Sheet panels close the housing of an outdoor substation. This post forms an upright corner at its plain end, and panels are fixed to it on both sides.

- It stands on the steel floor and reaches the roof's underside, 2284 mm higher.
- Horizontal rails of the frame meet it on both sides. Their ends are 85 mm from the outside corner.
- Panels are held by M8 bolts put in from outside, 56 mm from the corner on both sides, at ±316, ±598 and ±1001 mm from mid-height. Nobody can reach behind the last panel.
- Under each row of bolts lies a rubber strip, 28 mm wide and as high as the post. It needs a flat seat.
- Snow puts 1.6 kN on the whole end section of the roof. Let one post carry it.
- Weather: driving rain, 40 °C.
- Make 80 a year, two for each housing.

Two flat faces at a right angle are all the panels need, so the post is one 4 mm sheet with a single fold, 85 × 85 and 2284 high. It is laser cut and folded from S235, which welds to floor and rails.

The 85 mm legs end where the rails begin. The rubber strip covers 42 to 70 mm from the corner, so it lies wholly on the flat.

As no hand reaches behind the last panel, the post carries the threads: six M8 holes in each leg. These decide the thickness. In 4 mm an M8 thread has 4/1.25 = 3.2 turns; in 2 mm panel sheet it would have 1.6. Snow hardly matters: 1600 N on about 590 mm² beside the holes is 3 MPa.

The post is painted after welding, with its threads masked.

The part in OpenSCAD (millimetres):

```openscad
// Corner post.

$fn = 96;

HEIGHT = 2290;
SHEET = 3;
FRAME_T = 4;
SKID_H = 260;
FLOOR = SKID_H + SHEET;
EAVES = SKID_H + HEIGHT - SHEET;
WALL_H = EAVES - FLOOR;
POST_LEG = 85;
MID_PANEL_H = 912;
PANEL_GAP = 2;
BOLT_IN = 56;
BOLT_END = 140;
OUTER_PANEL_H = (WALL_H - MID_PANEL_H - 3 * PANEL_GAP) / 2;
OUTER_PANEL_OFF = (MID_PANEL_H + OUTER_PANEL_H) / 2 + PANEL_GAP;
MID_BOLT_Y = MID_PANEL_H / 2 - BOLT_END;
OUTER_BOLT_Y = OUTER_PANEL_H / 2 - BOLT_END;
POST_BOLTS = [
    for (s = [-1, 1], z = [MID_BOLT_Y, OUTER_PANEL_OFF - OUTER_BOLT_Y, OUTER_PANEL_OFF + OUTER_BOLT_Y])
        s * z
];
X = [0, 90, 0];   // turns a drill from +z to +x
Y = [-90, 0, 0];  // turns a drill from +z to +y
eps = 0.01;

module drill(d, way, depth, start) {
    translate(start)
        rotate(way)
            translate([0, 0, -eps])
                cylinder(d = d, h = depth + 2 * eps);
}

function arc(centre, r, from, to, steps = 24) = [
    for (i = [0 : steps])
        let (a = from + (to - from) * i / steps)
            centre + r * [cos(a), sin(a)]
];

// The section of a bent sheet angle; the inside radius is t.
module bent(leg, t) {
    centre = [2 * t, 2 * t];
    polygon(concat(
        [[leg, 0], [leg, t]],
        arc(centre, t, 270, 180),
        [[t, leg], [0, leg]],
        arc(centre, 2 * t, 180, 270)
    ));
}

// The folded sheet with the holes of one leg; the other leg's are drilled at the end.
module inner_corner_post() {
    difference() {
        linear_extrude(height = WALL_H, center = true)
            bent(POST_LEG, FRAME_T);
        for (z = POST_BOLTS)
            drill(8, X, FRAME_T, [0, BOLT_IN, z]);
    }
}

difference() {
    inner_corner_post();
    for (z = POST_BOLTS)
        drill(8, Y, FRAME_T, [BOLT_IN, 0, z]);
}
```
